This small part sits on a yarn winder's fixed shaft, inside the turning arm. It does three jobs: it guides the arm's upper bearing, holds the top of a spring, and stops the arm from sinking too far.

Heights in mm from a ledge on the shaft, where the part stands. The ledge is 7.95 across, and a 6 mm stem rises from it. A cone screwed on the stem clamps the part from above at height 21. The bearing has an 8 bore, a 10.6 inner ring and a width of 5. Its underside normally runs at height 5, rises to 15, and must be stopped at 2. The spring, 10.2 outside and 8.6 inside, pushes up at height 0 with 7.7 N. The arm's 12 mm bore turns round all this. A knock on the arm can press the bearing sideways with about 122 N. The arm comes with both bearings already fitted. 3,000 a year.

A collar turned on the shaft itself could not pass the 8 mm bearings, so the collar has to be on a separate sleeve that goes in with the arm. I turn it from free-cutting steel and nickel-plate it.

The body is 7.95 mm across, which lets the bearing slide, and 21 mm long to fill the space between ledge and cone. The bore is 6.1 mm, an easy fit on the stem. That leaves a wall of 0.9 mm, but the stem stands close behind it and takes the sideways load.

At the foot is a collar 2 mm thick, so its top is the stop at height 2 and its underside is the spring's seat. Its diameter of 10.5 mm covers the 10.2 mm spring, touches only the bearing's inner ring, and clears the arm's bore by 0.75 mm all round. The top edge has a 0.3 mm chamfer to lead the bearing on.

CAD program (OpenSCAD, mm):

```openscad
// Shaft sleeve.

$fn = 96;

B688 = [8, 16, 5, 10.6];
INSERT_FLANGE_T = 1;
JOURNAL = 7.95;  // slides in the 8 mm bore of the bearings after plating
UNDERCUT = 0.3;
CONE_Z = 102;
INSERT_Z = CONE_Z - INSERT_FLANGE_T;
ARM_T = 22;
ARM_Z = 70;
BEARING_SINK = 2;
UPPER_BEARING_Z = ARM_Z + ARM_T - BEARING_SINK - B688[2];
SLEEVE_BORE = 6.1;
SLEEVE_COLLAR_D = 10.5;
SLEEVE_COLLAR_T = 2;
SAG = 3;
SLEEVE_Z = UPPER_BEARING_Z - SAG - SLEEVE_COLLAR_T;
SLEEVE_L = INSERT_Z - SLEEVE_Z;

module sleeve() {
    rotate_extrude()
        polygon([
            [SLEEVE_BORE / 2, 0],
            [SLEEVE_COLLAR_D / 2, 0],
            [SLEEVE_COLLAR_D / 2, SLEEVE_COLLAR_T],
            [JOURNAL / 2, SLEEVE_COLLAR_T],
            [JOURNAL / 2, SLEEVE_L - UNDERCUT],
            [JOURNAL / 2 - UNDERCUT, SLEEVE_L],
            [SLEEVE_BORE / 2, SLEEVE_L]
        ]);
}

sleeve();
```
